Two hydraulic hoses and a small oil tube run through a rectangular aluminium tube in an underwater arm. At each mouth they need holding apart, and off the metal edge.

- The mouth measures 48 mm by 68 mm inside, with square corners. Its centre is the datum.
- The lines lie on the centreline that runs along the 68 mm side: an 11 mm hose at −13.5 mm, a 5 mm tube at 0 and an 11 mm hose at +13.5 mm.
- The hoses have fittings on their ends that are wider than the hoses, so the part must go on from the side.
- The lines flex just beyond the mouth whenever the arm bends.
- It must stay in place without tools or loose hardware, and lie flush with the tube's end.
- Sea water, with some hydraulic oil.
- Twelve a year.

Rubber protects the hoses from the tube's edge and can hold itself in the mouth. Nitrile also stands the oil. The piece is cut from 6 mm sheet.

I make it 48.8 by 68.8 mm, 0.8 mm larger than the mouth each way, so it is pressed in and stays by friction. The 6 mm corner radii keep it from catching in the tube's corners.

The three holes have the lines' own diameters, 11, 5 and 11 mm. That leaves 5.5 mm of rubber between neighbours, so the lines can't rub on each other.

From each hole a 3 mm slot runs out to the same long edge. The rubber opens there to let a line in sideways, after its fittings are on. Once the piece sits in the tube, the wall closes the slots' open ends.

CAD program (CadQuery, mm):

```python
"""Spine comb. A rubber grommet in each mouth of the spine, a little larger than it"""

import cadquery as cq

SPINE_W, SPINE_STOCK, SPINE_WALL = 60, 80, 6
FEED_HOSE = 11
TUBE = 5
COMB_T = 6
GALLERY_Y = 13.5
SPINE_BORE = (SPINE_W - 2 * SPINE_WALL, SPINE_STOCK - 2 * SPINE_WALL)

comb = (
    cq.Workplane("XY")
    .box(SPINE_BORE[0] + 0.8, SPINE_BORE[1] + 0.8, COMB_T, centered=(True, True, False))
    .edges("|Z")
    .fillet(6)
)
for d, y in ((FEED_HOSE, -GALLERY_Y), (TUBE, 0), (FEED_HOSE, GALLERY_Y)):
    hole = cq.Workplane("XY").center(0, y).circle(d / 2).extrude(COMB_T)
    slit = cq.Workplane("XY").center(SPINE_W / 2, y).rect(SPINE_W, 3).extrude(COMB_T)
    comb = comb.cut(hole.union(slit))

result = comb
```
